- Shields the rails of a horizontal beam from glue and fingers, from in front. The beam is 100 mm high, between columns 724 mm apart.
- Seats: two end blocks, each 31 mm long, with their inner ends 330 mm from the middle. Each has three M3 threads in an upright row, 353 mm from the middle, at mid-height and 20 mm above and below.
- A saddle runs between the blocks. Its plate passes 1 mm behind the seats' plane, and its arms reach forward past the top and bottom edges, 102 mm apart.
- A carriage plate joins those arms 17 mm in front of the seats' plane.
- No working load; the cover's weight lies in its own plane.
- 150 a year, wiped with solvent.

The saddle's arms pass above and below, so the cover can be held only at its ends. It has to stay flat over 660 mm with 1 mm of air behind it. A flat extrusion, 100 x 4 mm in 6063, is straighter than thin folded sheet, and there is no room behind for folded edges. Its edges clear the arms by 1 mm each.

At 723 mm long it drops in between the columns with 1 mm to spare. Six countersunk M3 screws hold it, three at each end, with their heads flush. The front corners have a 2 mm radius, and four grooves, 2.5 mm wide and 1 mm deep, run along the face.

Its weakness is a push from the front. At mid-span it gives 1 mm for about 23 N (192 E I / L³, as the screws clamp both ends to their blocks), which a finger can push, and then touches the saddle. It keeps off what comes from in front, but the slots above and below it stay open, and it is no handhold. Anodising stands the solvent.

The model, in CadQuery:

```python
"""X cover, drawn lying on its back: x across its height, y along the beam, z forward. The origin is the middle of its front face, 4 mm in front of the seats."""

import cadquery as cq

CLEAR = {3: 3.4, 4: 4.5, 5: 5.5, 6: 6.6, 8: 9}
BASE_W = 724
BUFFER_L = 8
OVERTRAVEL = 6
X_STROKE = 500
X_W = 100
X_COVER_T = 4
X_SADDLE_L = 132
X_END = (X_STROKE + X_SADDLE_L) / 2 + OVERTRAVEL + BUFFER_L
X_COVER_SCREW_Y = X_END + 23

grooves = (
    cq.Workplane("XY")
    .rarray(20, 1, 4, 1)
    .box(2.5, BASE_W - 1, 2)
    .edges("|Y")
    .fillet(0.5)
)

cover = (
    cq.Workplane("XY")
    .rect(X_W, BASE_W - 1)
    .extrude(-X_COVER_T)
    .edges("|Y and >Z")
    .fillet(2)
    .cut(grooves)
    .rarray(20, 2 * X_COVER_SCREW_Y, 3, 2)
    .cskHole(CLEAR[3], 2.24 * 3, 90)
)

result = cover
```
